- Job: the rear half of an outdoor power outlet. It carries the cover, takes the conduits and fixes to a wall.
- Datum: bottom middle of the rim; x across, z up, y back to the wall.
- Cover: outline 75 × 80, corners R6. Its tongue runs all round, 1.3 to 2.9 in from the outline and 1.2 deep, onto a gasket 4 high and 2.1 wide that needs 0.9 of squeeze.
- Cover screws: M4 at x ±24, z 41.5, ending at y 7.
- Two 25 mm conduits from below at x ±16.5, y 23. One optional 25 mm entry through the back.
- Conduit plugs: a soft plug shuts each lower entry until its conduit is fitted. Its head is 27.5 across and 1.3 thick, and stands 0.3 proud of the box's underside; its sealing ring sits 5.5 in from the head's outer face.
- Works hung on the cover reach y 25. Their underside rises backwards at 40° from y 7, z 10.
- Depth: at most 50 behind the rim.
- Pushes of 100 N toward the wall. Rain, dust, IP53; V-0 if plastic.
- 100,000 a year.

The box has to seal at the rim, stop two conduits and pass the pushes to the wall. It is injection moulded in V-0 polycarbonate, drawn toward the rim, with one slide from below for both conduit sockets.

The side is 4.2 mm thick at the rim, to hold a groove 2 mm wide and 4.3 deep. Less the 1.2 mm tongue, that leaves 3.1 for the 4 mm gasket: the 0.9 of squeeze.

Each conduit socket opens at 25.3 mm, tapers by half a degree a side and ends at a shoulder with a 22 mm hole.

Two 11 mm posts take heat-set brass inserts in 5.6 mm holes, since the cover will be opened again. They are cored from behind to keep the walls even.

Five feet hold the 40 mm deep box 1 mm off the wall, so a drain can run free. Fixing points, rear entry and drain stay shut by 1.2 mm skins until they are drilled.

The model, in CadQuery:

```python
"""Back box."""

from math import cos, radians, sin, tan
import cadquery as cq

WIDTH, HEIGHT, DEPTH, CORNER = 75, 80, 40, 6
WALL = 2
BOX_WALL = 4.2
BACK_WALL = 2.5
RIB = 1.6
PLAY = 0.2
DRAFT, BOX_DRAFT, RIB_DRAFT = 1, 2, 0.5
LAND = 1.1
GROOVE_W = 2
GROOVE_DEEP = 4.3
ENTRY_D, ENTRY_X, ENTRY_Y = 25.3, 16.5, 23  # tapered sockets for 25 mm plain conduit and its fittings, to AS/NZS 2053
SOCKET_L, SOCKET_D, STOP_D, STOP_T = 12, 28.8, 22, 1.8
PLUG_D, PLUG_HEAD, PLUG_PROUD = 27.5, 1.3, 0.3
PLUG_RING = 5.5
PLINTH_H = PLUG_HEAD + SOCKET_L + STOP_T
REAR_ENTRY_Z, DRAIN, SKIN = 58, 3, 1.2
FIXING_D, FIXING_PITCH, FIXING_Z, FOOT_D, FOOT_H = 4.5, (52, 42), 45, 10, 1  # for wall screws with sealing washers
SCREW_X = 24
SCREW_Z = 41.5
POST_D = 11
POST_CORE = 6.6
POST_WEB = 9.5
INSERT_D = 5.6
SCREWS = [(side * SCREW_X, SCREW_Z) for side in (-1, 1)]
PLINTH_Z = ENTRY_Y * tan(radians(BOX_DRAFT)) - PLUG_PROUD
ENTRIES = [(side * ENTRY_X, 0) for side in (-1, 1)]


def front(y, z=0):
    """The plane at y, seen from the front."""
    return cq.Workplane("XZ", origin=(0, y, z))


def outline(inset=0):
    return (
        cq.Sketch()
        .rect(WIDTH - 2 * inset, HEIGHT - 2 * inset)
        .vertices()
        .fillet(CORNER - inset)
    )


def turned(*points):
    """A body of revolution about z through (radius, z) points."""
    return cq.Workplane("XZ").polyline(points).close().revolve(360, (0, 0), (0, 1))


def prism(y, inset, length, taper):
    """The enclosure's outline, set in and drawn back from y."""
    return front(y, HEIGHT / 2).placeSketch(outline(inset)).extrude(-length, taper=taper)


def sloping(y, z, angle):
    """A plane over the plinth's foot that rises to the back."""
    a = radians(angle)
    return cq.Workplane(
        cq.Plane(origin=(0, ENTRY_Y + y, PLINTH_Z + z), xDir=(1, 0, 0), normal=(0, -sin(a), cos(a)))
    )


def dropped(outlines, depth):
    """Outlines on a sloping plane, extruded straight down."""
    down = cq.Vector(0, 0, -depth)
    return cq.Workplane().newObject(
        [cq.Solid.extrudeLinear(wire, [], down) for wire in outlines.vals()]
    )


def box_room():
    room = prism(0, BOX_WALL, DEPTH - BACK_WALL, RIB_DRAFT).faces(">Y").edges().fillet(1)
    # the conduit sockets stand half in a plinth
    sockets = sloping(0, PLINTH_H, DRAFT).pushPoints(ENTRIES).circle(SOCKET_D / 2)
    plinth = sloping(0, PLINTH_H, DRAFT).pushPoints([(0, (DEPTH - WALL) / 2)]).rect(WIDTH, DEPTH)
    return room.cut(dropped(plinth, PLINTH_H)).cut(dropped(sockets, PLINTH_H))


def plinth_hollow():
    """Cores the plinth out from behind, and thins it to the drain's skin at floor level; this floor falls to the wall."""
    top = PLINTH_H - WALL
    core = sloping(0, top, DRAFT).pushPoints([(0, (DEPTH + WALL) / 2)]).rect(WIDTH, DEPTH)
    sockets = sloping(0, top, DRAFT).pushPoints(ENTRIES).circle(SOCKET_D / 2)
    drain = sloping(0, top, DRAFT).pushPoints([(0, SKIN)]).rect(DRAIN, WALL)
    return (
        dropped(core, PLINTH_H)
        .cut(dropped(sockets, PLINTH_H))
        .union(dropped(drain, PLINTH_H))
        .intersect(prism(ENTRY_Y - WALL, BOX_WALL + PLAY, DEPTH, -RIB_DRAFT))
    )


def fixing_points():
    return (
        front(DEPTH + FOOT_H - SKIN, FIXING_Z)
        .rarray(*FIXING_PITCH, 2, 2)
        .circle(FIXING_D / 2)
        .extrude(BACK_WALL + FOOT_H)
    )


body = (
    prism(0, 0, DEPTH, BOX_DRAFT)
    .cut(prism(0, LAND, GROOVE_DEEP, DRAFT))
    .union(prism(0, LAND + GROOVE_W, GROOVE_DEEP, -DRAFT))
    .cut(box_room())
    .cut(plinth_hollow())
)

# posts for the inserts, tied to the sides and cored from behind
posts = front(0).pushPoints(SCREWS).circle(POST_D / 2).extrude(1 - DEPTH, taper=-DRAFT)
ribs = (
    front(GROOVE_DEEP + 1, SCREW_Z)
    .rarray(2 * SCREW_X + 15, 1, 2, 1)
    .rect(6, RIB)
    .extrude(GROOVE_DEEP + 2 - DEPTH, taper=-RIB_DRAFT)
)
inserts = front(0).pushPoints(SCREWS).circle(INSERT_D / 2).extrude(-POST_WEB)
cores = front(POST_WEB + WALL).pushPoints(SCREWS).circle(POST_CORE / 2).extrude(-DEPTH, taper=-DRAFT)
body = body.union(posts).union(ribs).cut(inserts).cut(cores)

# each entry: a socket, a shoulder that stops the conduit, and a recess for the plug's head
r, stop = ENTRY_D / 2, PLUG_HEAD + SOCKET_L
entry = turned(
    (0, 0),
    (r, 0),
    (r - stop * tan(radians(RIB_DRAFT)), stop),
    (STOP_D / 2, stop),
    (STOP_D / 2, PLINTH_H + 1),
    (0, PLINTH_H + 1),
)
for x, y in ENTRIES:
    body = body.cut(entry.translate((x, ENTRY_Y + y, PLINTH_Z)))
# heads lie true to the wall
arm = PLUG_RING - PLUG_HEAD
heads = (
    sloping(arm * sin(radians(BOX_DRAFT)), PLUG_RING - arm * cos(radians(BOX_DRAFT)), BOX_DRAFT)
    .pushPoints(ENTRIES)
    .circle(PLUG_D / 2 + PLAY)
)
body = body.cut(dropped(heads, PLUG_HEAD))

# five feet hold the box off the wall, so that the drain runs free
feet = front(DEPTH, FIXING_Z).rarray(*FIXING_PITCH, 2, 2).circle(FOOT_D / 2).extrude(-FOOT_H)
middle_foot = front(DEPTH, HEIGHT / 2).circle(FOOT_D / 2 - 1).extrude(-FOOT_H)
body = body.union(feet).union(middle_foot)

# fixing points, rear entry and drain stay shut by a skin until the installer drills them
rear_entry = (
    front(DEPTH, REAR_ENTRY_Z)
    .circle(ENTRY_D / 2)
    .circle(ENTRY_D / 2 - 1.5)
    .extrude(BACK_WALL - SKIN)
)
result = body.cut(fixing_points()).cut(rear_entry)
```
